- Closes the short end of a kitchen island between deck and worktop frame, ties two corner blocks together, and backs a woven cane panel.
- Blocks: axes 484 mm apart. Each has a flat 38 mm from its axis, with a mortise 8.2 mm wide and 18.5 mm deep, centred on the line between the axes and open over the full height.
- Deck below and frame above: 116 mm apart. Both are fixed.
- Cane panel: 3.5 mm thick, glued on the outer face with a border strip round it. The face must be flat from block to block.
- Loads: racking when the island is pushed or dragged.
- Humidity from 35 to 70 %.
- Quantity: 600 a year.

The apron has to hold two blocks square and keep flat behind the cane. A mahogany board does both, and its tenons can be cut from the same piece; MDF tenons would be weak. It is sawn and routed.

Between its shoulders it measures 408 mm, which is 484 less two flats at 38. It is 17 mm thick. The tenons are 8 mm thick and 18 mm long, so 0.5 mm is left at the bottom of each mortise for glue and the shoulders can close.

The tenons lie flush with the outer face. This leaves one shoulder, 9 mm deep, at the back, and one face to machine straight through.

Between 35 and 70 % humidity, mahogany goes from about 7 to 13 % moisture. Quarter-sawn and 115 mm wide, it swells by about 1.2 mm over that whole range, but by only 0.8 mm from 9 % up. The board is therefore 115 mm high in the 116 mm space, and must be cut to that height at 9 to 10 % moisture; then it does not push the frame off the blocks. Cut at 7 %, it could lift the frame by 0.2 mm.

The part in FreeCAD (millimetres):

```python
"""End apron, lying on its back: X runs from block to block, Y is up, and the outer face is at Z = APRON_T."""

import FreeCAD as App
import Part
from FreeCAD import Vector

APRON_H = 116
POST_Y = 242
APRON_T = 17
SHOULDER = 38
TENON_L = 18
TENON_T = 8
APRON_W = APRON_H - 1  # room under the frame for the board to swell
END_L = 2 * (POST_Y - SHOULDER)

tenons = Part.makeBox(
    END_L + 2 * TENON_L, APRON_W, TENON_T,
    Vector(-END_L / 2 - TENON_L, -APRON_W / 2, APRON_T - TENON_T),
)

board = Part.makeBox(END_L, APRON_W, APRON_T, Vector(-END_L / 2, -APRON_W / 2, 0))

result = board.fuse(tenons).removeSplitter()
Part.show(result)
```
